- Drops a ratchet pawl behind each tooth of a winch drum.
- Datum: the pawl's pivot, a 12 mm tube; x away from the drum, y up, depth measured rearward from the mid-plane.
- Free room round the tube: 1 to 13 mm deep. The pawl's rear side follows at 13 to 16 mm, with a 10 mm radius boss.
- The rear frame strap lies 22.5 to 27 mm deep, with a 4.5 mm hole at (-15, 0). A cover lies flat on its outer face.
- The spring must press down on the pawl's trigger, near (16, -13).
- Torque: 140 N mm or more with the pawl seated, and 250 N mm or less when it is lifted by 13 degrees, so that a finger can hold it.
- Wet, muddy use; 50,000 a year.

The tube is there already, so a torsion spring round it needs no further mounting. I use 1.5 mm hard drawn spring wire, coiled, stress relieved, zinc plated and baked.

Five coils at 2 mm pitch fill the free room, at about 11.5 mm over the wire. The mean diameter is 15 mm, which leaves a 13.5 mm bore round the 12 mm tube.

Many coils and a large preload keep the force even. Wound up by 50 degrees, the spring gives about 160 N mm. Another 13 degrees brings it to about 205 N mm, at 32 × 205 / (π × 1.5³) = 620 MPa, which is modest for this wire.

The straight arm, 25 mm long, lies on the trigger. The other leg runs out 13 mm, clear of the pawl's boss, then turns rearward for 14.7 mm into the strap's hole. It ends 26.7 mm deep, just short of the cover.

The model, in CadQuery:

```python
"""Stop spring, drawn as fitted with the pawl seated, so already wound up by 50 degrees.

To be coiled with the arm at -68 degrees instead of -18, and 15.4 mm in mean diameter.
The origin is the pivot's axis at the mid-plane; z points forward, so depth is -z.
"""

import math
import cadquery as cq

STOP_SPRING = dict(wire=1.5, radius=7.5, coils=5, pitch=-2, start=-2, arm=(25, -18, 0), leg=(13, 156, 14.7))


def turned(length, angle):
    """The vector of a length along x, turned by an angle about z."""
    return cq.Vector(length * math.cos(math.radians(angle)), length * math.sin(math.radians(angle)), 0)


def wrap(coils, arm, leg):
    """Degrees of wire in a torsion spring's coil, which runs clockwise from the arm to the leg."""
    return 360 * coils + 180 + arm[1] - leg[1]


def torsion_path(wire, radius, coils, pitch, start, arm, leg):
    """The coil starts at z = start and climbs by its pitch; the leg's crank points away from it."""
    corner = 2 * wire
    height = abs(pitch) * wrap(coils, arm, leg) / 360
    helix = cq.Wire.makeHelix(abs(pitch), height, radius, lefthand=True)
    coil = helix.moved(cq.Location((0, 0, abs(start)), (0, 0, 1), arm[1] - 90)).Edges()[0]

    # The leg, from the tip of its crank to the coil
    length, angle, crank = leg
    end = coil.endPoint()
    knee = end + turned(length, angle)
    tip = knee + cq.Vector(0, 0, crank)
    bend_start = knee + cq.Vector(0, 0, corner)
    bend_end = knee - turned(corner, angle)

    # The straight arm
    foot = coil.startPoint()
    arm_tip = foot + turned(arm[0], arm[1])

    path = cq.Wire.assembleEdges(
        [
            cq.Edge.makeLine(tip, bend_start),
            cq.Edge.makeTangentArc(bend_start, cq.Vector(0, 0, -1), bend_end),
            cq.Edge.makeLine(bend_end, end),
            coil,
            cq.Edge.makeLine(foot, arm_tip),
        ]
    )
    return path if pitch > 0 else path.mirror("XY")


path = torsion_path(**STOP_SPRING)
diameter = STOP_SPRING["wire"]

result = (
    cq.Workplane(cq.Plane(origin=path.positionAt(0), normal=path.tangentAt(0)))
    .circle(diameter / 2)
    .sweep(path, transition="transformed")
)
```
